Two upright side pieces join the reach carriage of a robot to its linear guides, one on each flank of the bed; 600 a year. Take the origin on the guide blocks' mounting face, midway between the two blocks and at rail height. The blocks' faces are 63 mm high, and their M6 threads lie at x ±20 and ±60, z ±26.5. A horizontal plate rests on top at z 37, with screw holes for M5 at x -40, 0 and 40, 7 mm out from the blocks' face. On one flank a drag chain's bracket is fixed to the outside with M5 screws at x -72 and -48, z 25.5. A fixed saddle passes underneath at z -36, and the chain's tray stands 22 mm out from the blocks' face. The arm's pitching moment reaches about 100 N m, shared by both pieces.

One shape should serve both flanks. The block and plate holes are symmetric about the middle, so the piece fits the other side when it is turned end for end. The two M5 threads for the chain bracket simply stay empty there.

It is milled from 6061-T6 flat bar, 170 x 71 x 14 mm. The 14 mm lets the eight M6 heads sink 6.4 mm deep, so that the chain's bracket lies flat over one of them, with 7.6 mm of metal under each. It also leaves room on its top edge for M5 threads 13 mm deep. Those threads stand between the columns of block screws, so the bores don't meet.

The lower edge is at z -34. That covers the guide blocks, which end at -31.5, and passes 2 mm over the saddle.

CAD program (FreeCAD, mm):

```python
"""Cheek. The right cheek; the left one is the same, turned end for end."""

import FreeCAD as App
import Part
from FreeCAD import Vector

RIGHT = Vector(0, -1, 0)
UP = Vector(0, 0, 1)


def pairs(us, vs):
    return [(u, v) for u in us for v in vs]


def about(middle, span):
    return middle - span / 2, middle + span / 2


def both(half):
    return -half, half


def row(middle, pitch, count):
    return [middle + (k - (count - 1) / 2) * pitch for k in range(count)]


PITCH = {3: 0.5, 4: 0.7, 5: 0.8, 6: 1, 8: 1.25, 10: 1.5, 12: 1.75, 20: 2.5}
CLEAR = {3: 3.4, 4: 4.5, 5: 5.5, 6: 6.6, 8: 9, 10: 11, 12: 13.5}
SINK = {4: (8, 4.4), 5: (9.5, 5.4), 6: (11, 6.4), 8: (14, 8.4), 10: (17.5, 10.4)}
SHEET = 1.5
GUIDE_20 = {"across": 53, "along": 40}
COLUMN_TOP = 1060
OUTPUT_H = 52
OUTPUT_Z = COLUMN_TOP + OUTPUT_H
FLANGE_T = 28
SADDLE_T = 15
SADDLE_Z = OUTPUT_Z + FLANGE_T
BED_H = 72
BED_Z = SADDLE_Z + SADDLE_T + BED_H / 2
CARRIAGE_X = 178
CARRIAGE_L = 170
CHEEK_T = 14
CHEEK_H = 71
CHEEK_TOP = BED_H / 2 + 1
REACH_BLOCKS = both(40)
REACH_BLOCK_SCREWS = [p for x in REACH_BLOCKS for p in pairs(about(x, GUIDE_20["along"]), both(GUIDE_20["across"] / 2))]
CHEEK_SCREWS = row(0, 40, 3)
CHAIN_R = 60
END_HOLES = pairs([26], both(7))  # in the drag chain's end, from the chain's last pin
BRACKET_HOLES = pairs(both(12), [-60])
TRAY_Z = BED_Z - BED_H / 2
REACH_END_X = 144


def spots(out, level, pattern):
    """Places on a face that looks toward out; level is its coordinate, pattern gives the other two."""
    k = [abs(v) for v in out].index(1)
    return [(Vector(*p[:k], level, *p[k:]), out) for p in pattern]


def drilled(shape, places, d, depth):
    return shape.cut([Part.makeCylinder(d / 2, depth, point, out * -1) for point, out in places])


def tapped(shape, places, m, depth):
    """A blind thread, with its core hole three pitches deeper."""
    shape = drilled(shape, places, m, depth)
    return drilled(shape, places, round(m - PITCH[m] + 0.01, 1), depth + 3 * PITCH[m])


def sunk(shape, places, m, depth):
    """A clearance hole with a counterbore for a cap screw."""
    shape = drilled(shape, places, CLEAR[m], depth)
    return drilled(shape, places, *SINK[m])


cheek = Part.makeBox(CARRIAGE_L, CHEEK_T, CHEEK_H, Vector(-CARRIAGE_L / 2, -CHEEK_T, CHEEK_TOP - CHEEK_H))
cheek = sunk(cheek, spots(RIGHT, -CHEEK_T, REACH_BLOCK_SCREWS), 6, CHEEK_T)
holes = [(REACH_END_X - END_HOLES[0][0] - CARRIAGE_X + x, TRAY_Z + SHEET + 2 * CHAIN_R + z - BED_Z) for x, z in BRACKET_HOLES]
cheek = drilled(cheek, spots(RIGHT, -CHEEK_T, holes), 5, CHEEK_T)
cheek = tapped(cheek, spots(UP, CHEEK_TOP, pairs(CHEEK_SCREWS, [-CHEEK_T / 2])), 5, 13)

result = cheek
Part.show(result)
```
